- Joins a sliding table to the two guide carriages on its outer rail.
- Datum: rail centre line, midway between the carriages, on the deck.
- Carriage tops: 28 mm up. Each has four M4 threads, 5 mm deep, on a 26 mm square, centred 31 mm either side of the datum.
- Table underside: 82 mm up, level with the main drive's carriage. Two M5 countersunk screws come down on the centre line, 31 mm either side.
- A cable chain runs beside it, its flank 32 mm from the centre line.
- Load: up to 600 N downward when the pack sits over this rail; up to 17 m/s² along it in an emergency stop.
- Spatter and dust.
- One per machine, 100 a year.

The neighbours leave 54 mm between carriages and table. That height matters most, because an error would tilt the table against its main drive. A solid 6061-T6 block, milled top and bottom, gives it in one piece. At 110 × 40 × 54 mm it weighs about 0.6 kg, so hollowing it is not worth the machining.

The 40 mm width covers the carriages and leaves 12 mm to the cable chain. Eight M4 screws go down into the carriages. Their heads sit in 23 mm deep counterbores, so 31 mm of metal remains under them and a 35 mm screw enters the 5 mm threads by 4 mm. Without the counterbores, the screws would be 58 mm long.

Two M5 threads, 12 mm deep, take the table between the counterbores. The 600 N load is trivial for this section.

The model, in CadQuery:

```python
"""Riser. x runs along the rail, and z = 0 lies on the carriage tops, 28 mm above the deck."""

import math
import cadquery as cq

SIDES = (-1, 1)
PITCH = {3: 0.5, 4: 0.7, 5: 0.8, 6: 1, 8: 1.25, 12: 1.75}
CLEARANCE = {3: 3.4, 4: 4.5, 5: 5.5, 6: 6.6, 8: 9, 12: 13}
COUNTERBORE = {3: 6.5, 4: 8, 5: 10, 6: 11, 8: 15}
GUIDE_H = 28
GUIDE_W = 34
GUIDE_BOLTS = 26
GUIDE_SPREAD = 31
CARRIAGE_L = 122
CARRIAGE_TOP = 82
RISER_H = CARRIAGE_TOP - GUIDE_H


def corners(a, b=None, about=(0, 0)):
    return [(about[0] + i * a / 2, about[1] + j * (b or a) / 2) for i in SIDES for j in SIDES]


GUIDE_PAIR = [p for s in SIDES for p in corners(GUIDE_BOLTS, about=(s * GUIDE_SPREAD, 0))]


def point_length(d):
    """Height of a 118 degree drill point."""
    return d / 2 / math.tan(math.radians(59))


def tapped(m, depth):
    """A blind tapped hole with its pilot, down from the origin."""
    drill, deep = round(m - PITCH[m] + 0.01, 1), depth + 3 * PITCH[m]
    return (
        cq.Workplane("XZ")
        .polyline([
            (0, 0),
            (m / 2, 0),
            (m / 2, -depth),
            (drill / 2, -depth),
            (drill / 2, -deep),
            (0, -deep - point_length(drill)),
        ])
        .close()
        .revolve(360, (0, 0, 0), (0, 1, 0))
    )


riser = (
    cq.Workplane("XY")
    .box(CARRIAGE_L - 12, GUIDE_W + 6, RISER_H, centered=(True, True, False))
    .faces(">Z")
    .workplane()
    .pushPoints(GUIDE_PAIR)
    .cboreHole(CLEARANCE[4], COUNTERBORE[4], 23)
)
for s in SIDES:
    riser = riser.cut(tapped(5, 12).translate((s * GUIDE_SPREAD, 0, RISER_H)))

result = riser
```
